- Foot of a sprue picker. It stands on a press platen and lets the column above turn by hand through 90 degrees.
- Datum: platen face z = 0, swivel axis x = y = 0.
- Platen: M10 screws at x = -106, -51, -15 and 94, y = ±81; free area 270 x 220 mm.
- A steel ring of 200 mm turns on top at z = 133. Its 44 mm pin reaches down to z = 115.
- A 64 mm washer pulls up against a face at z = 113. Its M16 screw head, at z = 93 to 103, needs a spanner from the +y side.
- An 8 mm index pin drops 5 mm in, at radius 85, toward -x and toward -y.
- An 8 mm stop pin hangs 4 mm below the ring at radius 62 and sweeps from +x to +y.
- Overturning moment 360 N m; oil mist.
- 400 a year.

The pin and ring turn here under grease, and weight does no harm this low, so I choose cast iron. It is sand-cast on its side round one core, with draft running from a parting at y = 0.

A trunk of 160 x 104 mm with 7 mm walls joins foot and deck. At 360 N m it sees about 5.4 MPa where the spanner's window weakens it, and less elsewhere, so it is stiff rather than merely strong. The foot is 15.5 mm thick at its edges and thickens toward the parting.

Under the deck a boss brings the thickness to 20 mm. It gives the pin a long bore and the washer a machined face. The stop pin runs in a quarter-circle groove, 8.5 mm wide and 5 mm deep, whose ends limit the turn. Two shallow holes take the index pin.

A window 80 mm wide, from z = 66 to 104, lets the spanner swing on the screw head.

CAD program (build123d, mm):

```python
"""Pedestal."""

import math
from build123d import *

X, Y, Z = Vector(1, 0, 0), Vector(0, 1, 0), Vector(0, 0, 1)
CUT = Mode.SUBTRACT
CLEAR = {3: 3.4, 4: 4.5, 5: 5.5, 6: 6.6, 8: 9, 10: 11, 12: 13.5, 16: 17.5}
DRAFT, STOCK = 1.2, 2.5  # sand castings
SLOPE = math.tan(math.radians(DRAFT))
LEAD = 0.5  # lead-in of seats
SWIVEL = 90
FOOT_L, FOOT_W, FOOT_T, FOOT_R, FOOT_X = 236, 196, 16, 10, -6
FOOT_HOLES = [(FOOT_X + x, y) for x in (-100, -45, -9, 100) for y in (-81, 81)]
TRUNK_L, TRUNK_W, TRUNK_R, TRUNK_WALL = 160, 104, 16, 7
FLANGE_D, DECK_Z, DECK_T = 198, 133, 12
SEAT_Z, SEAT_D = 113, 70  # face under the deck for the clamp washer
WINDOW_W, WINDOW_Z = 80, (66, 104)  # for the spanner
KING_D = 44
INDEX_R = 85
INDEX_D = 8
STOP_R = 62
STOP_GROOVE = 8.5
STOP_DEPTH = 5


def on(point, out=Z, x=None):
    """The place at a point whose z axis is `out`."""
    return Location(Plane(Vector(point), x_dir=x, z_dir=out))


def turn(point, degrees):
    a = math.radians(degrees)
    return point[0] * math.cos(a) - point[1] * math.sin(a), point[0] * math.sin(a) + point[1] * math.cos(a)


def block(x, y, z, mode=Mode.ADD):
    with Locations((x[0], y[0], z[0])):
        Box(x[1] - x[0], y[1] - y[0], z[1] - z[0], align=Align.MIN, mode=mode)


def both(width, middle=0):
    return middle - width / 2, middle + width / 2


def pegs(points, way, d, length, mode=Mode.ADD):
    with Locations(*[on(p, way) for p in points]):
        Cylinder(d / 2, length, align=(Align.CENTER, Align.CENTER, Align.MIN), mode=mode)


def drill(points, way, d, depth):
    pegs(points, way, d, depth, CUT)


def seat(points, way, d, depth):
    """A bore that fits, with its lead-in."""
    drill(points, way, d, depth)
    with Locations(*[on(p, way) for p in points]):
        Cone(d / 2 + LEAD, d / 2, LEAD, align=(Align.CENTER, Align.CENTER, Align.MIN), mode=CUT)


def outline(corners):
    """A face from corners (u, v) or (u, v, radius)."""
    with BuildSketch() as sketch:
        Polygon(*[c[:2] for c in corners], align=None)
        for u, v, radius in [c for c in corners if len(c) == 3]:
            fillet(sketch.vertices().sort_by_distance((u, v, 0))[0], radius)
    return sketch.sketch


def mirrored(half):
    """The corners of one side, then those of the other."""
    return half + [(-c[0], *c[1:]) for c in reversed(half) if c[0]]


def prism(axis, corners, span, mode=Mode.ADD):
    """An outline in (y, z), (x, z) or (x, y), extruded along the remaining axis."""
    plane, way = {"x": (Plane.YZ, X), "y": (Plane.XZ, Y), "z": (Plane.XY, Z)}[axis]
    face = outline(corners) if isinstance(corners, list) else corners
    extrude(Pos(way * span[0]) * (plane * face), span[1] - span[0], dir=way, mode=mode)


def rectangle(u, v, radius=None):
    return [(a, b, radius) if radius else (a, b) for a, b in ((u[0], v[0]), (u[1], v[0]), (u[1], v[1]), (u[0], v[1]))]


def drafted_plan(length, width, radius, middle=0):
    """A rounded rectangle whose ends lean in from a parting at y = 0."""
    half = [(length / 2 - SLOPE * width / 4, -width / 2, radius), (length / 2 + SLOPE * width / 4, 0), (length / 2 - SLOPE * width / 4, width / 2, radius)]
    return [(middle + c[0], *c[1:]) for c in mirrored(half)]


def drafted_slab(z0, z1, width):
    """The end view of a plate, z0 to z1 at its rim, that thickens toward a parting at y = 0."""
    rise = SLOPE * width / 2
    return mirrored([(0, z0 - rise), (width / 2, z0), (width / 2, z1), (0, z1 + rise)])


def pedestal_body():
    """The casting's outside, with stock under the foot and on the deck."""
    with BuildPart() as foot:
        prism("z", drafted_plan(FOOT_L, FOOT_W, FOOT_R, FOOT_X), (-10, 30))
        prism("x", drafted_slab(-1.5, FOOT_T - 0.5, FOOT_W + 2), both(2 * FOOT_L), Mode.INTERSECT)
    with BuildPart() as deck:
        pegs([(0, 0, DECK_Z - 30)], Z, FLANGE_D, 40)
        prism("x", drafted_slab(DECK_Z - DECK_T + 0.5, DECK_Z + 1.5, FLANGE_D + 2), both(2 * FLANGE_D), Mode.INTERSECT)
    with BuildPart() as body:
        add([foot.part, deck.part])
        prism("z", drafted_plan(TRUNK_L, TRUNK_W, TRUNK_R), (FOOT_T / 2, DECK_Z - DECK_T / 2))
        roots = [e for e in body.edges() if FOOT_T - 1 < e.bounding_box().min.Z and e.bounding_box().max.Z < DECK_Z - DECK_T + 2 and e.bounding_box().size.Z < 3
                 and all(abs(p.X) < TRUNK_L / 2 + 1 and abs(p.Y) < TRUNK_W / 2 + 1 for p in (e @ 0, e @ 0.5, e @ 1))]
        fillet(roots, 4)
    return body.part


def pedestal_room():
    """The cored room under the deck."""
    with BuildPart() as room:
        prism("z", rectangle(both(TRUNK_L - 2 * TRUNK_WALL), both(TRUNK_W - 2 * TRUNK_WALL), TRUNK_R - TRUNK_WALL), (-40, DECK_Z - DECK_T - 1))
        fillet(room.edges().group_by(Axis.Z)[-1], 4)
        pegs([(0, 0, SEAT_Z - STOCK)], Z, SEAT_D, 20, CUT)
        fillet([e for e in room.edges().group_by(Axis.Z)[-1] if e.is_closed], 3)
        pegs([(0, 0, SEAT_Z - 10)], Z, KING_D - 2 * STOCK, 70)
    return room.part


def stop_track():
    with BuildLine() as arc:
        CenterArc((0, 0), STOP_R, 0.2, SWIVEL - 0.4)
    return arc.edge()


body, room, track = pedestal_body(), pedestal_room(), stop_track()
with BuildPart() as pedestal:
    add(body)
    add(room, mode=CUT)
    block(both(2 * FOOT_L), both(2 * FOOT_W), (0, DECK_Z), Mode.INTERSECT)
    drill([(0, 0, SEAT_Z - 5)], Z, SEAT_D + 2, 5)
    seat([(0, 0, DECK_Z)], -Z, KING_D, 30)
    drill([(x, y, 0) for x, y in FOOT_HOLES], Z, CLEAR[10], 20)  # M10 into the platen
    seat([(*turn((-INDEX_R, 0), a), DECK_Z) for a in (0, SWIVEL)], -Z, INDEX_D + 0.1, 7)
    with BuildSketch(Plane.XY.offset(DECK_Z)):  # the stop pin's groove
        SlotArc(track, STOP_GROOVE)
    extrude(amount=-STOP_DEPTH, mode=CUT)
    prism("y", rectangle(both(WINDOW_W), WINDOW_Z, 10), (TRUNK_W / 2 - TRUNK_WALL - 2, TRUNK_W), CUT)

result = pedestal.part
```
